Under a drone's hub hangs a plate that carries a winch line's pulleys and two sensor rails. Four posts, one at each corner, hold it 124.5 mm below the hub; that is also the year's need. An M3 bolt enters 5 mm into the post from above and another 4 mm from below. A thin bracing panel lies against the post's outer side and takes M3 screws 16 and 94 mm above its lower end. The lower plate's edge runs 5 mm from the post's axis. In a hard landing a post is pulled with about 270 N, and pushed with 60 N square to the panel, which braces the other direction. Sand and damp occur.

The panel needs a flat face and the ends need square seats, so an 8 mm square bar gives the shape as bought. It stays inside the plate's edge, 5 mm from the axis. I saw 6061-T6 to 124.5 mm and drill and tap it in a jig.

The pull is trivial. The sideways 60 N bends the post like an S, with 60 x 62 = 3.7 N m at the ends, or 44 MPa. At the lower cross hole only 5 mm of width is left and the stress is about 52 MPa, against 240 at yield.

The end threads are blind, 7 mm deep above and 6 mm below, deeper than the bolts reach. The cross holes are tapped right through, so one drilling serves either side. Anodising protects it.

The model, in OpenSCAD:

```openscad
// Hanger post.

$fn = 96;
eps = 0.01;

PITCH = 0.5; // M3
TAP_RUN_OUT = 2; // core hole beyond a blind thread
HUB_T = 2.5;
DOCK_T = 4;
CLAMP_H = 15;
HUB_TOP = CLAMP_H + HUB_T;
RAIL_Z = -157;
RAIL_CLAMP_H = 11;
HANGER_BAR = 8;
HANGER_SCREW_ZS = [-48, -126];
HANGER_SCREW_D = 3;
RAIL_TOP = RAIL_Z + RAIL_CLAMP_H;
DOCK_Z = RAIL_TOP + DOCK_T;
HANGER_L = -HUB_TOP - DOCK_Z;

module bore(d, depth) {
    translate([0, 0, -eps])
        cylinder(d = d, h = depth + eps);
}

module blind_thread(d, depth) {
    bore(d, depth);
    bore(d - PITCH, depth + TAP_RUN_OUT);
}

module post() {
    difference() {
        translate([-HANGER_BAR / 2, -HANGER_BAR / 2, 0])
            cube([HANGER_BAR, HANGER_BAR, HANGER_L]);

        translate([0, 0, HANGER_L])
            mirror([0, 0, 1])
                blind_thread(HANGER_SCREW_D, 7);
        blind_thread(HANGER_SCREW_D, 6);

        for (z = HANGER_SCREW_ZS)
            translate([HANGER_BAR / 2, 0, z - DOCK_Z])
                rotate([0, -90, 0])
                    bore(HANGER_SCREW_D, HANGER_BAR + eps);
    }
}

post();
```
